We need 12,000 bodies a year for a fanless servo motor: the piece holds the stator, spaces the two end shields 165 mm apart and sheds the heat. From its front face, an 87 mm spigot enters 7 mm, a steel stator stack of 88.1 mm diameter lies from 29 to 119 mm and passes on 15 N m, potting resin fills round the windings from 17.5 to 133.5 mm, and an 88 mm spigot enters 7 mm from the rear; both spigots carry O-rings. Four M4 tie bolts run through at (±42, ±26.5) from the axis, M8 screws with 13 mm heads must pass along the corners at (±40.7, ±40.7), a 74 x 30.5 mm rating plate sits on one side centred at 47 mm, the outside must stay within 110 mm square, and the shell can reach 115 °C.

The section is the same from end to end and must conduct heat, which suits an extrusion in 6063-T6, sawn to length and bored in one set-up so that stator and both spigots line up.

- The bore is 87 mm for the first 29 mm and 88 mm from there. The step stops the stator.
- The stack is shrunk in by 0.1 mm. Heat eases that by about 0.001 mm per kelvin, so four pockets, 1.5 mm deep, lie just behind the stack. Resin fills them and locks it.
- Outside it is 98 mm across four crowned faces, with 5 mm of wall at their middle and 3.5 mm at the pockets. Corner channels with an 11 mm radius clear the M8 heads by 2.6 mm.
- Eight hollow ears stand beside the channels; four take the bolts through 4.6 mm holes.
- A flat recess takes the rating plate and leaves 3.9 mm of wall.

CAD program (CadQuery, mm):

```python
"""Housing. Its front face lies at z = 0; HOUSING_END and the places named _AT are counted from the motor's mounting face, FLANGE_T ahead of it."""

import math

import cadquery as cq

FRAME = 98
CROWN_R = 145
CHANNEL, CHANNEL_R, EAR_R = 31, 11, 1.5  # corner channels, for the mounting screws
TIE_X, TIE_Y, TIE_HOLE = 42, 26.5, 4.6
TIES = [(sx * TIE_X, sy * TIE_Y) for sx, sy in ((1, 1), (-1, 1), (-1, -1), (1, -1))]
FLANGE_T = 9
HOUSING_END = 174
HOUSING_L = HOUSING_END - FLANGE_T
STATOR_SEAT_D, FRONT_REGISTER_D = 88, 87
ANCHORS, ANCHOR_D, ANCHOR_DEPTH, ANCHOR_W, ANCHOR_AT = 4, 25, 1.5, 5, 133  # pockets in the bore, where the potting locks the stator
PLATE_L, PLATE_W, PLATE_R, PLATE_AT = 74, 30.5, 3, 56  # rating plate
PLATE_MARGIN, PLATE_RECESS = 1.25, 1.1
STACK_AT = 38


def reach(edge):
    """How far an upright edge lies from the middle, along x or y."""
    return max(abs(edge.Center().x), abs(edge.Center().y))


def frame_body(length):
    """Four crowned faces with a channel at each corner."""
    ear = FRAME / 2 - CROWN_R + math.sqrt(CROWN_R**2 - CHANNEL**2)
    bar = (
        cq.Workplane("XY")
        .moveTo(ear, -CHANNEL)
        .threePointArc((FRAME / 2, 0), (ear, CHANNEL))
        .lineTo(-ear, CHANNEL)
        .threePointArc((-FRAME / 2, 0), (-ear, -CHANNEL))
        .close()
        .extrude(length)
    )
    return (
        bar.union(bar.rotate((0, 0, 0), (0, 0, 1), 90))
        .edges("|Z").filter(lambda e: reach(e) < CHANNEL + 1).fillet(CHANNEL_R)
        .edges("|Z").filter(lambda e: reach(e) > CHANNEL + CHANNEL_R + 1).fillet(EAR_R)
    )


HOUSING_VOIDS = TIES + [(y, x) for x, y in TIES]  # all eight ears are hollow
HOUSING_SHOULDER = STACK_AT - FLANGE_T
HOUSING_LEAD_IN = 0.8
ANCHOR_R = (STATOR_SEAT_D - ANCHOR_D) / 2 + ANCHOR_DEPTH

front, seat, lead = FRONT_REGISTER_D / 2, STATOR_SEAT_D / 2, HOUSING_LEAD_IN
voids = cq.Workplane("XY").pushPoints(HOUSING_VOIDS).circle(TIE_HOLE / 2).extrude(HOUSING_L)
bore = (
    cq.Workplane("XZ")
    .polyline([(0, 0), (front + lead, 0), (front, lead), (front, HOUSING_SHOULDER), (seat, HOUSING_SHOULDER),
               (seat, HOUSING_L - lead), (seat + lead, HOUSING_L), (0, HOUSING_L)])
    .close()
    .revolve(360, (0, 0), (0, 1))
)
plate = (
    cq.Workplane("YZ", origin=(PLATE_RECESS - FRAME / 2, 0, PLATE_AT - FLANGE_T))
    .rect(PLATE_W + 2 * PLATE_MARGIN, PLATE_L + 2 * PLATE_MARGIN)
    .extrude(-2 * PLATE_RECESS)
    .edges("|X")
    .fillet(PLATE_R + PLATE_MARGIN)
)
anchors = (
    cq.Workplane("XY", origin=(0, 0, ANCHOR_AT - FLANGE_T))
    .polarArray(ANCHOR_R, 0, 360, ANCHORS)
    .circle(ANCHOR_D / 2)
    .extrude(ANCHOR_W)
)

result = frame_body(HOUSING_L).cut(voids).cut(bore).cut(plate).cut(anchors)
```
